Grass stems, stones and handling wear away the leading edge of a drone's foam wing, and this strip protects it. It sits on a flat on the edge, 648 mm long, that lies 2.2 mm behind the intended leading edge. The flat is about 6.5 mm high at the root and 4.9 mm at the tip. The edge is swept 23.2°, and both ends must finish parallel to the line of flight, flush with the root rib and the fin. Each aircraft has a right and a left wing, which makes 600 strips a year.

A constant section over 648 mm calls for bought profile, cut to length. I use half-oval PVC, which is tougher than the foam and bends with the wing.

The section is 2.2 mm deep, which brings the nose back to its intended line, and 6 mm high. The flat tapers and the profile can't, so 6 mm is a compromise: it lies just inside the flat at the root and overhangs by about 0.6 mm above and below at the tip. A strip made to taper would fit better but would need its own tool.

Both ends are sawn at 23.2° from square, parallel to each other. The section is the same above and below its middle, so a strip turned over fits the other wing, and one part serves both sides.

The part in CadQuery (millimetres):

```python
"""Edge strip."""

import math
import cadquery as cq

SPAN = 1500
SEAM_X = 145  # where a panel meets the body
RIB_T = 1.5
FIN_T = 8
PANEL_X = SEAM_X + RIB_T
TIP_X = SPAN / 2 - FIN_T
ROOT_LE = 190
TIP_LE = -66
STRIP_DEEP, STRIP_HIGH = 2.2, 6  # wear strip on the leading edge
LE_SWEEP = math.degrees(math.atan((ROOT_LE - TIP_LE) / (TIP_X - SEAM_X)))


def cos(degrees):
    return math.cos(math.radians(degrees))


def sin(degrees):
    return math.sin(math.radians(degrees))


STRIP_SECTION = [(STRIP_DEEP * sin(a), -STRIP_HIGH / 2 * cos(a)) for a in range(0, 181, 20)]
STRIP_L = (TIP_X - PANEL_X) / cos(LE_SWEEP)
MITRE = STRIP_DEEP * sin(LE_SWEEP) / cos(LE_SWEEP)

# both ends are mitred to the line of flight
mitred = (
    cq.Workplane("XZ")
    .polyline([
        (-STRIP_DEEP, MITRE),
        (STRIP_DEEP, -MITRE),
        (STRIP_DEEP, STRIP_L - MITRE),
        (-STRIP_DEEP, STRIP_L + MITRE),
    ])
    .close()
    .extrude(STRIP_HIGH, both=True)
)

strip = (
    cq.Workplane("XY", origin=(0, 0, -5))
    .polyline(STRIP_SECTION)
    .close()
    .extrude(STRIP_L + 10)
    .intersect(mitred)
)

result = strip
```
